We need the part at the front of a floor scrubber's welded frame from which the steered wheel and brushes hang. Measure from the steering axis. A bearing ring, 210 mm outside and 148 mm inside its fixed half, bolts up from below with twelve M8 screws on a 187 mm circle, the first at 15 degrees from the crosswise line. The steering gearbox stands on top, its shaft 150 mm behind the axis. It has a 50 mm spigot and four M8 threads in a 70 mm square. The two gears mesh at that 150 mm.

The frame's side plates stand 544 mm apart and end 135 mm ahead; a 6 mm shelf ends 205 mm behind. Two pumps (M5, 80 mm apart crosswise) centre 200 mm left, 5 and 140 mm behind. A valve (M5, 60 mm apart) centres 200 mm right, 10 mm ahead. Peak drive is 1200 N at the floor, 440 mm below. Damp; 300 a year.

The gear centres matter most, and welding would spoil them if they were cut first. So the plate is laser cut from S235 and welded in, and then the ring's seat and the gearbox's pilot are milled in one set-up. The seat is 210.04 mm across and 3 mm deep, the pilot 50.02 mm.

The drive force tilts the ring with 1200 × 0.44 = 528 N m. Over twelve screws on 187 mm that pulls the worst one with 4 × 528 / (12 × 0.187) = 940 N. At 15 mm thick, the plate keeps 12 mm of M8 thread above the seat, one and a half diameters.

The middle is open to 160 mm. That clears the ring's turning half and still leaves a 25 mm wide land over the fixed one. The blank is a plain 544 × 332 mm rectangle, so its sides and rear edge meet the frame squarely for welding. The pumps and valve screw into M5 threads in the same plate.

The model, in CadQuery:

```python
"""Nose plate. x runs to the right and y forward from the machine's rear face, so the steering axis stands at x = 0, y = 940; z = 0 is the plate's underside."""

import cadquery as cq

FRAME_X = 272
SHELF_FRONT = 735
NOSE_T = 15
FRAME_FRONT = 1075
HEAD_Y = 940
RING_OD = 210
RING_PCO = 187
RING_SCREWS = 12
SEAT_D, SEAT_DEPTH, SEAT_BORE, PILOT_D = RING_OD + 0.04, 3, 160, 50.02  # ring seat and gearbox pilot, cut in one set-up after welding
MODULE = 3
GEAR_TEETH = 80
PINION_TEETH = 20
PINION_Y, SERVO_BOLTS = HEAD_Y - MODULE * (GEAR_TEETH + PINION_TEETH) // 2, 70
PUMPS = [(-200, 935), (-200, 800)]
VALVE_AT = (200, 950)
CLEAR = {3: 3.4, 4: 4.5, 5: 5.5, 6: 6.6, 8: 9, 10: 11, 12: 13.5}


def pair(pitch, centre=(0, 0)):
    return [(centre[0] + side * pitch / 2, centre[1]) for side in (-1, 1)]


PUMP_FIXINGS = [p for pump in PUMPS for p in pair(80, pump)] + pair(60, VALVE_AT)

plate = (
    cq.Workplane("XY")
    .moveTo(0, (SHELF_FRONT + FRAME_FRONT - 8) / 2)
    .rect(2 * FRAME_X, FRAME_FRONT - 8 - SHELF_FRONT)
    .moveTo(0, HEAD_Y)
    .circle(SEAT_BORE / 2)
    .moveTo(0, PINION_Y)
    .circle(PILOT_D / 2)
    .pushPoints([p for y in (-1, 1) for p in pair(SERVO_BOLTS, (0, PINION_Y + y * SERVO_BOLTS / 2))])
    .circle(CLEAR[8] / 2)
    .pushPoints(PUMP_FIXINGS)
    .circle(5 / 2)
    .extrude(NOSE_T)
)

seat = cq.Workplane("XY", origin=(0, HEAD_Y, 0)).circle(SEAT_D / 2).extrude(SEAT_DEPTH)
ring_holes = (
    cq.Workplane("XY", origin=(0, HEAD_Y, 0))
    .polarArray(RING_PCO / 2, 180 / RING_SCREWS, 360, RING_SCREWS)
    .circle(8 / 2)
    .extrude(NOSE_T)
)

result = plate.cut(seat).cut(ring_holes)
```
